A hobby servo's plastic horn pulls a flat coupler that closes a robot's gripper. We need the pivot between the two, 200 a year.

Take the horn's lower face as zero and measure downward. The coupler is 3 mm clear plastic sheet that may stray by 0.3, with a reamed 4.00 hole, and it must run between 0.8 and 4.2. An M2 screw comes down through a 2.1 hole in the horn, 8 mm from the servo's axis, and leaves room below for a 5 mm washer and a nut. The horn's arm is about 5 wide there. A 4 mm screw head sits on the servo's axis.

The pull reaches 33 N with the servo stalled. The horn swings 93°, dry and unlubricated. The joint must turn freely however hard its screw is tightened.

The coupler needs a smooth metal journal, since a bare M2 thread would file its plastic hole. The screw must also clamp something other than the coupler. A bush turned from free-cutting brass does both.

The journal is 3.95 across, 0.05 under the reamed hole, and 3.4 long. Sheet at its thickest, 3.3, still has 0.1 of end play. Above it a 6 mm collar, 0.8 thick, sets the coupler's level and seats against the horn. Total length is 4.2.

The bush is tapped M2 right through. The screw pulls the collar up to the horn by itself, and the washer and nut below then lock the thread and retain the coupler. At 33 N, acting 2.5 below the horn, the moment is 83 N mm. About 35 N of clamping over the arm's half width resists that, well within an M2 screw's reach.

A 0.3 chamfer at the lower end leads the coupler on.

The model, in build123d:

```python
"""Crank bush. Tapped M2: the crank pin draws its collar against the horn, and the coupler turns on its journal.

z = 0 is the journal's lower end and z points up; the horn's lower face is at z = 4.2.
"""

from build123d import *

ACRYLIC = 3  # extruded sheet, ISO 7823-2, which strays by 0.3 at most; annealed after cutting
BASE_Z = 22.5
BASE_T = 4
BASE_TOP = BASE_Z + BASE_T
JAW_Z = 13.5
CRANK_BORE = 4
RUN_PLAY = 0.05
END_PLAY = 0.4  # more than the sheet's thickness strays
JOURNAL_L = ACRYLIC + END_PLAY
BUSH_CHAMFER = 0.3
LINK_COLLAR_T = 0.5
LOWER_END = JAW_Z - LINK_COLLAR_T - JOURNAL_L
CRANK_JOURNAL_D, CRANK_COLLAR_D = CRANK_BORE - RUN_PLAY, 6
EAR_T = 2.5
SERVO_Z = BASE_TOP + EAR_T
HORN_TOP = 15.2
HORN_Z = SERVO_Z - HORN_TOP
CRANK_BUSH_L = HORN_Z - LOWER_END
UP = (Align.CENTER, Align.CENTER, Align.MIN)

with BuildPart() as bush:
    Cylinder(CRANK_JOURNAL_D / 2, JOURNAL_L, align=UP)
    with Locations((0, 0, JOURNAL_L)):
        Cylinder(CRANK_COLLAR_D / 2, CRANK_BUSH_L - JOURNAL_L, align=UP)
    chamfer(bush.edges().group_by(Axis.Z)[0], BUSH_CHAMFER)
    Hole(1)

result = bush.part
```
